- Gives a rotary seal a running surface on an aluminium robot forearm, which is too soft for the lip.
- Datum: a shoulder on the forearm. Ahead of it lies a turned seat of Ø105; a bearing's inner ring begins 11 mm from the shoulder.
- Seal: 110 × 130 × 8, NBR, standing from 2 to 10 mm from the shoulder.
- The forearm turns both ways at up to 497°/s. It goes into the seal with the sleeve already on it, bearing end first.
- Grease inside, grinding dust outside; the joint warms to 60 °C.
- 120 a year.

A lip seal in grinding dust needs a hard, smooth track. I turn the sleeve from 100Cr6 tube, harden it, and grind the Ø110 track to Ra 0.4. It is plunge-ground, because a travelling wheel leaves a fine spiral that pumps grease out in one sense of turning. Rubbing speed is only 8.7 rad/s × 55 mm = 0.5 m/s.

The wall is 2.5 mm, too thin to press on without distortion. The bore is Ø105.06 and the sleeve is bonded. From 20 to 60 °C the aluminium seat grows about 0.05 mm more than the steel. The cured compound fills the 0.06 mm gap and hardly gives, so the sleeve is stretched: at most 210 000 MPa × 0.05 / 105 = 100 MPa, which hardened 100Cr6 bears easily.

It is 10.5 mm long, so it covers the seal and stays 0.5 mm off the bearing. A 1 mm chamfer at the leading end opens the lip, and a 0.5 mm one in the bore clears the shoulder's corner.

The part in CadQuery (millimetres):

```python
"""Wear sleeve. z = 0 is its end by the bearing; the forearm's shoulder lies at z = 10.5."""

import cadquery as cq

BOND = 0.03

BEARINGS = {"6820": (100, 125, 13, "thin section bearing 100 x 125 x 13, radial, sealed, 18.3 kN")}
SEALS = {"Nose seal": (110, 130, 8)}  # of the wrist axes: shaft, seat, width
END_FLOAT = 0.5  # beside the bearing rings that locate nothing
NOSE_X = 222
FOREARM_START = NOSE_X + 2
NOSE_BEARING = 200  # the bearing's face toward the elbow, measured along the forearm from the elbow's axis, like NOSE_X
NOSE_SEAL_SEAT = NOSE_BEARING + BEARINGS["6820"][2]
WEAR_SEAT, WEAR_D, WEAR_W = 105, SEALS["Nose seal"][0], FOREARM_START - NOSE_SEAL_SEAT - END_FLOAT

INNER = cq.selectors.RadiusNthSelector(0)
OUTER = cq.selectors.RadiusNthSelector(-1)

result = (
    cq.Workplane("XY")
    .circle(WEAR_D / 2)
    .circle((WEAR_SEAT + 2 * BOND) / 2)
    .extrude(WEAR_W)
    .faces("<Z").edges(INNER).chamfer(0.3)
    .faces("<Z").edges(OUTER).chamfer(1)
    .faces(">Z").edges(OUTER).chamfer(0.3)
    .faces(">Z").edges(INNER).chamfer(0.5)
)
```
